- What it does: a folding drone arm turns on it, by hand, a few times a day.
- Datum: the seat under its head, z = 0; the pin hangs down; mm.
- Fork: 5.0 mm holes through two aluminium lugs, from z 0 to -3 and from -40 to -44.5. The seat is a recess 9 across and 1.5 deep, and nothing may stand above it.
- Arm: two plastic bushes with a 5.02 bore, 6.5 long, centred at z -7.25 and -35.75.
- Below the fork: an M4 locknut, 5 high. It must be able to draw the lugs lightly onto the bushes, which have 0.1 of play.
- Worst load: a hard landing bends the joint by 26.7 N m.
- It is removed with a hexagon key when an arm is changed.
- Rain and dust. 480 a year.

The landing moment acts on the lugs as a couple 40 mm apart, 670 N each. At the bush, 5.75 mm further in, the pin sees 3.8 N m. For a 4.98 mm shank that is about 320 MPa, more than annealed 304 stands. I turn the pin from 420 stainless, harden it to 44 HRC and grind the shank, which also gives the bushes a smooth track.

The head is 8.5 mm across and 1.5 mm high, so it lies flush in its recess. A 2.5 mm hexagon is broached into it.

The length of the shank matters most. It ends at z -43, 1.5 mm short of the lower lug's face. The nut therefore seats on the lug and can pull the play out, where a longer shank would stop it first. A 3 mm neck follows as the thread's run-out. It carries only the nut's light tension. The M4 thread ends at z -51 and fills the locknut.

CAD program (OpenSCAD, mm):

```openscad
// Hinge pin. z = 0 under the head.

$fn = 96;
eps = 0.01;

FORK_H = 46;
PIN_D = 5;
PIN_HEAD_D = 8.5;
PIN_HEAD_H = 1.5;
PIN_THREAD_L = 8;
PIN_RELIEF = 1.5;
PIN_KEY = 2.5;
RUN_FIT = 0.04;
PIN_SHOULDER = PIN_HEAD_H - FORK_H + PIN_RELIEF;

r = (PIN_D - RUN_FIT / 2) / 2;
shoulder = PIN_SHOULDER;
end = shoulder - PIN_THREAD_L;

module post(d, z0, z1) {
    translate([0, 0, z0])
        rotate(180 / $fn)
            cylinder(d = d, h = z1 - z0);
}

module pin() {
    difference() {
        rotate_extrude()
            polygon([
                [0, PIN_HEAD_H],
                [PIN_HEAD_D / 2 - 0.3, PIN_HEAD_H],
                [PIN_HEAD_D / 2, PIN_HEAD_H - 0.3],
                [PIN_HEAD_D / 2, 0],
                [r, 0],
                [r, shoulder + 0.2],
                [r - 0.2, shoulder],
                [1.5, shoulder],
                [1.5, shoulder - PIN_RELIEF],
                [2, shoulder - PIN_RELIEF],
                [2, end + 0.5],
                [1.5, end],
                [0, end]
            ]);

        // hex socket
        translate([0, 0, PIN_HEAD_H - PIN_KEY])
            cylinder(r = PIN_KEY / 2 / cos(30), h = PIN_KEY + eps, $fn = 6);

        // drilled bottom of the socket
        post(PIN_KEY, PIN_HEAD_H - PIN_KEY - 1, 0);
    }
}

pin();
```
